Design the floor, front and back of an open-topped tank that holds 22 litres of cooling water in an extruder's cabinet; flat end plates and a loose lid close it. From the centre of its underside, the front carries two G3/4 sockets, a pump outlet 50 mm to the left and 45 mm up and a sight glass 55 mm to the right and 245 mm up, where the water should stand, while a drain nipple of 8 mm bore sits under the floor, 50 mm to the right and 130 mm back. Two foot strips 30 mm wide run from front to back, 200 mm apart, and their screw heads leave 351 mm between them; a wall stands 155 mm to the left and a pump 170 mm to the right, and the tank enters through an opening 353 mm high; hot water and steam return; 40 a year.

The water's volume and the height of the sight glass set the floor area. A shell 270 mm long, 340 mm from front to back and 280 mm high, in 2 mm sheet, gives 22,000,000 / (266 × 336) = 246 mm of water. The surface then stands in the glass, with about 30 mm of wall above it.

Floor, front and back are one laser-cut sheet with two bends, which saves the seams at front and back.

The floor spans 170 mm between the foot strips. Under 0.0024 N/mm² of water, a strip 1 mm wide sees 0.0024 × 170² / 8 = 8.7 N mm, or 13 N/mm² in 2 mm sheet, so it needs no ribs.

The socket holes are 24.5 mm, the core of a G3/4 thread, and the drain hole is 8 mm like its nipple. The sheet is 304, because warm, aerated water would rust plain steel; it is passivated after welding.

CAD program (FreeCAD, mm):

```python
"""Tank shell."""

import FreeCAD as App
import Part
from FreeCAD import Vector

Y, Z = Vector(0, 1, 0), Vector(0, 0, 1)
G34 = (26.44, 1.814, 24.5)

TANK = (270, 340, 280)
TANK_T = 2
TANK_OUTLET = (-50, -TANK[1] / 2, 45)
TANK_GLASS = (55, -TANK[1] / 2, 245)
TANK_DRAIN = (50, 130)


def rounded_block(length, width, low, high, r):
    """Block centred on x and y, with its two bottom edges along x rounded."""
    block = Part.makeBox(length, width, high - low, Vector(-length / 2, -width / 2, low))
    edges = [e for e in block.Edges
             if abs(e.CenterOfMass.z - low) < 1e-4 and abs(abs(e.CenterOfMass.y) - width / 2) < 1e-4]
    return block.makeFillet(r, edges)


def hole(d, mouth, axis, depth):
    return Part.makeCylinder(d / 2, depth, Vector(*mouth), axis)


def make_tank_shell():
    length, width, high = TANK
    r = TANK_T  # inside radius of the bends
    outside = rounded_block(length, width, 0, high, r + TANK_T)
    inside = rounded_block(length, width - 2 * TANK_T, TANK_T, high, r)
    part = outside.cut(inside)
    for mouth in (TANK_OUTLET, TANK_GLASS):
        part = part.cut(hole(G34[2], mouth, Y, TANK_T))
    return part.cut(hole(8, (*TANK_DRAIN, 0), Z, TANK_T))


result = make_tank_shell()
Part.show(result)
```
